We need a swinging handle for a round honey strainer, two on each, so 6,000 a year. It carries the strainer and hangs it on a 50 mm pipe neck.

Take the middle of the pivot axis as datum. At each end the axis passes a 4.4 mm hole in a 0.8 mm steel plate, whose outer face is 121 mm from the datum. The plates stand 13° off square to the axis. Behind each is 7 mm of free depth, open at both sides for tools, and then the strainer's wall, 113 mm from the datum.

The strainer's rim is 240 mm across and its top lies 25.5 mm above the axis. Leave 80 mm for a gloved hand above that, with the handle leaning 12°. The grip's underside may be at most 142 mm above the axis, and the whole at most 300 mm wide.

The load is 50 N at the crown, or 100 N if the other handle slips off; neither may bend it for good. It should stay where it is put, can't come off in use, and gets washed in hot water.

One piece of wire can be grip, spring and pivot, so there are no fasteners to lose. It is quarter-hard stainless steel 304, 4 mm thick, bent from coil on a CNC bender.

The arch is nearly a half circle that rises 122 mm. Leaning 12°, it leaves 92 mm above the rim. It is 258 mm wide.

Each leg turns inward with an inside radius of one wire diameter, then runs straight for 8 mm. The bend therefore starts at the plate's face and doesn't wedge in the hole.

The arch is bent 17 mm narrower than it sits. That presses each tip on the wall with about 14 N, for friction to hold the handle in place; this needs a test. Once fitted, the last 2 mm are pinched to 5.5 × 2.5 mm, too wide for the 4.4 mm hole.

With 100 N on one handle, thrust and spring make 46 N at each tip. The moment is 122 × (√(46² + 50²) − 50) = 2,190 N mm, or 350 MPa, against a yield of 515 MPa.

The model, in CadQuery:

```python
"""Handle. The tips stay round until the handle is in its brackets."""

import cadquery as cq
from math import asin, cos, radians, sin, sqrt

RIM_D, CURL_D = 240, 4.5
SHEET = 0.6  # the strainer's wall, here called the band
BAND_R = RIM_D / 2 - CURL_D + SHEET
STRIP = 0.8
STAND_OFF = 8
BRACKET_AT = 13  # degrees round the strainer's centre, from its diameter parallel to the pivot axis
WIRE, RISE = 4, 122
WIRE_BEND = 1.5 * WIRE
AXLE_L = 8  # straight from the band to the bracket's face, so that no bend wedges in the hole
TIP_L, TIP_W, TIP_T = 2, 5.5, 2.5  # each tip is pinched wider than its hole, so that the handle is captive
FACE_R = BAND_R + STAND_OFF
AXIS_Y = (FACE_R - STRIP / 2) * sin(radians(BRACKET_AT))
TIP_X = sqrt(BAND_R**2 - (AXIS_Y - TIP_T / 2) ** 2)  # a tip's edge bears on the band; in a swing the leg gives 0.35 mm
SHOULDER_X = TIP_X + AXLE_L  # where a leg's bend runs into its axle
ARCH_R = RISE / 2 + SHOULDER_X**2 / (2 * (RISE - 2 * WIRE_BEND))
ARCH_ANGLE = asin(SHOULDER_X / (ARCH_R - WIRE_BEND))  # radians, from the crown to a leg's bend
pinched = True


def arch_point(angle):
    """The arch's point at an angle from the crown."""
    return ARCH_R * sin(angle), RISE - ARCH_R * (1 - cos(angle))


path = (
    cq.Workplane("XZ")
    .moveTo(0, RISE)
    .threePointArc(arch_point(ARCH_ANGLE / 2), arch_point(ARCH_ANGLE))
    .tangentArcPoint((SHOULDER_X, 0), relative=False)
    .lineTo(TIP_X + TIP_L if pinched else TIP_X, 0)
)
handle = cq.Workplane("YZ").center(0, RISE).circle(WIRE / 2).sweep(path)
if pinched:
    tip = cq.Workplane("YZ", origin=(TIP_X, 0, 0)).slot2D(TIP_W, TIP_T, 90).extrude(TIP_L)
    handle = handle.union(tip)

result = handle.mirror("YZ", union=True)
```
